We need the upper half of a clamp that holds a multicopter's arm tube in its hub. Take the tube's axis as datum, at the middle of the clamp.

- The painted tube is 35 mm outside. It is pushed in lengthwise while the clamp is slack.
- The lower half's top face lies 0.5 mm below the axis, and the hub's upper plate 22.5 mm above it.
- Two M4 bolts stand up 22 mm to each side. They also carry shear between the hub's plates, so they want a close fit.
- At half of the places an M4 screw comes down on the centre line and reaches 7.5 mm below the upper plate. It must hold in this part and reach into a hole in the tube.

Peak thrust on the arm pushes the tube up with 3.1 kN. There is room for 16 mm along the tube and 56 mm across. Build 1,800 a year, all alike.

The tube must slide in freely and then be gripped hard. I mill the cap from 6061 as a block 14 x 54 x 22 mm, with a half-round seat of 35.2 mm.

Its underside stops 0.5 mm above the axis. That leaves 1 mm to the lower half, so the nuts close the cap on the tube and not on the lower half. A slack cap can drop by that 1 mm, so the seat has a 1.5 mm lead-in at each end, and the entering tube lifts it.

The lead-ins leave 11 mm of full seat: 3,100 N / (35 × 11) = 8 MPa on the tube.

Above the seat 4.9 mm of metal remains, which gives the M4 screw seven pitches of thread. The screw then reaches 2.6 mm past the seat into the tube. All caps get this thread, so there is one part for every place. The bolt holes are 4.2 mm.

CAD program (CadQuery, mm):

```python
"""Root cap."""

import cadquery as cq

TUBE_D = 35
ROOT_SEAT = TUBE_D + 0.2  # the painted tube slides through two seats in line; the nuts then draw cap and upper plate down by this play
HUB_GAP = 45
CLAMP_T, CLAMP_W, CLAMP_BOLTS, CLAMP_GAP = 14, 54, 44, 1  # split root clamps; nuts at 2 N m give 76 MPa round the tube
CLAMP_LEAD = 1.5
CLAMP_HOLE = 4.2  # close fit: the bolts carry 1.1 kN of shear from plate to plate at each clamp


def clamp_half():
    """About the tube's axis x. The middle thread takes the screw that comes down from above and locks the tube."""
    r, end = ROOT_SEAT / 2, CLAMP_T / 2
    seat = (
        cq.Workplane("XZ")
        .polyline([(-end, 0), (-end, r + CLAMP_LEAD), (CLAMP_LEAD - end, r), (end - CLAMP_LEAD, r), (end, r + CLAMP_LEAD), (end, 0)])
        .close()
        .revolve(360, (0, 0, 0), (1, 0, 0))
    )
    return (
        cq.Workplane("XY", origin=(0, 0, CLAMP_GAP / 2))
        .box(CLAMP_T, CLAMP_W, (HUB_GAP - CLAMP_GAP) / 2, centered=(True, True, False))
        .cut(seat)
        .faces(">Z")
        .workplane(origin=(0, 0, 0))
        .hole(4)
    )


cap = (
    clamp_half()
    .faces(">Z")
    .workplane(origin=(0, 0, 0))
    .pushPoints([(0, s * CLAMP_BOLTS / 2) for s in (1, -1)])
    .hole(CLAMP_HOLE)
)

result = cap
```
